The red head of a crane control's emergency stop is struck with the palm, up to 250 N, and freed with a gloved twist; 20,000 a year, outdoors. Heights are from the rim of the fixed collar, 28.2 mm outside and 25.4 mm inside: the head must land on it after 6 mm, and two opposite notches, 8.5 mm deep, limit its turn to 70° in every position. Its shaft runs through an 8 x 1.5 mm O-ring in a 10.6 mm gland at −10.4 mm and at −13.6 mm meets a tubular stem, 4.6 mm across with a 1.5 mm slot, which enters it by 2 mm and whose 2.9 mm tapping screw reaches 10 mm further; a lifting spring 11 mm across starts at −8.9 mm and is 14.9 mm long at rest, a return spring 20.4 mm inside hooks on at +5.3 mm, its other end sits round a fixed ring that reaches up to −6 mm, and neighbours leave 17.5 mm of radius.

A 250 N blow must end on the collar. The head's roof rests 6 mm above the rim and lands flat on it. The notches leave about 68 mm² of rim, so the pressure is 250 / 68 = 3.7 MPa. I choose polycarbonate because it is tough under blows, and mould it in red.

The head is 32 mm across, with 20 ribs round the rim for a glove. Three sunk arrows show the way to twist.

Two lugs hang 8 mm from the roof. At rest they already reach 2 mm into the notches, and at full stroke they stay 0.5 mm off the floor, so they limit the turn throughout.

The shaft is moulded in one piece with the head, which leaves no joint above the seal. It is 8 mm across at the O-ring, squeezing it by about 13%, and its end tapers to slip through the ring. A keyed socket there takes the stem, and a pilot hole the screw.

A slotted ring under the roof, 18 mm across, centres the return spring and holds its hook.

The part in build123d (millimetres):

```python
"""Stop head, drawn at rest. z = 0 lies 23 mm below the rim of the fixed collar."""

from contextlib import contextmanager
from build123d import *

DRAFT = 0.6
SMALL_PILOT = 2.5
HEAD_R, HEAD_SKIRT, HEAD_ROOF, HEAD_TOP, HEAD_RIBS, RIB_H = 16, 12.5, 29, 31.5, 20, 6
STOP_STROKE = 6
HEAD_LUGS = 21
COLLAR_R = 14.1
SHAFT_R, SHAFT_END, KEY_W = 4, 9.4, 1.4
STEM_R = 2.45
STEM_TOP = SHAFT_END + 2
ARBOR_BORE, ARBOR_R, ARBOR_TOP = 7.7, 9, 17
COIL_WIRE = 1.2
COIL_BEND = 2.4
CUT, KEEP = Mode.SUBTRACT, Mode.INTERSECT


@contextmanager
def drafted(z0, z1, mode=Mode.ADD, angle=DRAFT, plane=Plane.XY):
    """A sketch at height z0, extruded to z1 and narrowing on the way by the draft angle."""
    base = plane.offset(z0)
    with BuildSketch(base) as sketch:
        yield sketch
    solids = [Solid.extrude(face, base.z_dir * (z1 - z0)) for face in sketch.sketch.faces()]
    if angle:
        solids = [s.draft(s.faces().filter_by(base, reverse=True), base, angle if z1 > z0 else -angle) for s in solids]
    add(solids, mode=mode)


@contextmanager
def turned(mode=Mode.ADD):
    """A sketch in radius and height, revolved about z."""
    with BuildSketch(Plane.XZ) as sketch:
        yield sketch
    revolve(sketch.sketch, Axis.Z, mode=mode)


def outline(*points):
    Polygon(*points, align=None)


def rectangles(w, h, *places, mode=Mode.ADD):
    with Locations(*places):
        Rectangle(w, h, mode=mode)


def arbor(root, end, hook_y, hook_z):
    """A ring that centres one end of the return spring, slotted for its hook."""
    with drafted(root, end):
        Circle(ARBOR_R)
        Circle(ARBOR_BORE, mode=CUT)
    with drafted(hook_z, end, CUT, -DRAFT):
        rectangles(4, COIL_WIRE + 0.3, (ARBOR_R, hook_y))


band = HEAD_TOP - RIB_H
with BuildPart() as p:
    with turned() as s:  # ribs round the rim
        outline((HEAD_R - 1.5, band), (HEAD_R + 0.5, band), (HEAD_R + 0.3, HEAD_TOP - 0.4), (HEAD_R - 1.5, HEAD_TOP - 0.4))
        fillet(s.vertices().sort_by_distance((HEAD_R + 1, HEAD_TOP))[0], 1.5)
    with drafted(band, HEAD_TOP, KEEP, 2), PolarLocations(HEAD_R, HEAD_RIBS):
        Rectangle(4, 2.8)
    with turned() as s:  # the shaft ends in a lead-in for the seal
        outline((0, HEAD_TOP), (0, SHAFT_END), (SHAFT_R - 0.25, SHAFT_END), (SHAFT_R - 0.02, SHAFT_END + 0.8), (SHAFT_R + 0.16, HEAD_ROOF), (COLLAR_R + 0.3, HEAD_ROOF),
                (COLLAR_R + 0.5, HEAD_SKIRT), (HEAD_R - 0.15, HEAD_SKIRT), (HEAD_R, band), (HEAD_R - 0.2, HEAD_TOP))
        fillet(s.vertices().sort_by_distance((HEAD_R, HEAD_TOP))[0], 1.5)
    with drafted(HEAD_TOP, HEAD_TOP - 0.4, CUT, 0), PolarLocations(0, 3, 10):  # sunk arrows show the way to twist
        SlotArc(Edge.make_circle(11.5, start_angle=-20, end_angle=40), 1.6)
        add(Face(Wire.make_polygon([(9.8, 0), (11, -4.5), (13.2, 0)])).rotate(Axis.Z, -20))
    arbor(HEAD_ROOF, ARBOR_TOP + STOP_STROKE + 0.3, -COIL_BEND, HEAD_ROOF)
    with drafted(HEAD_ROOF, HEAD_LUGS):  # stop lugs, keyed socket and pilot hole
        rectangles(2, 2.6, (0, 13.6), (0, -13.6))
    with drafted(SHAFT_END, STEM_TOP, CUT):
        Circle(STEM_R - 0.05)
        Rectangle(KEY_W, 2 * SHAFT_R, mode=CUT)
    with drafted(SHAFT_END, HEAD_ROOF, CUT):
        Circle(SMALL_PILOT / 2 + 0.1)

result = p.part
```
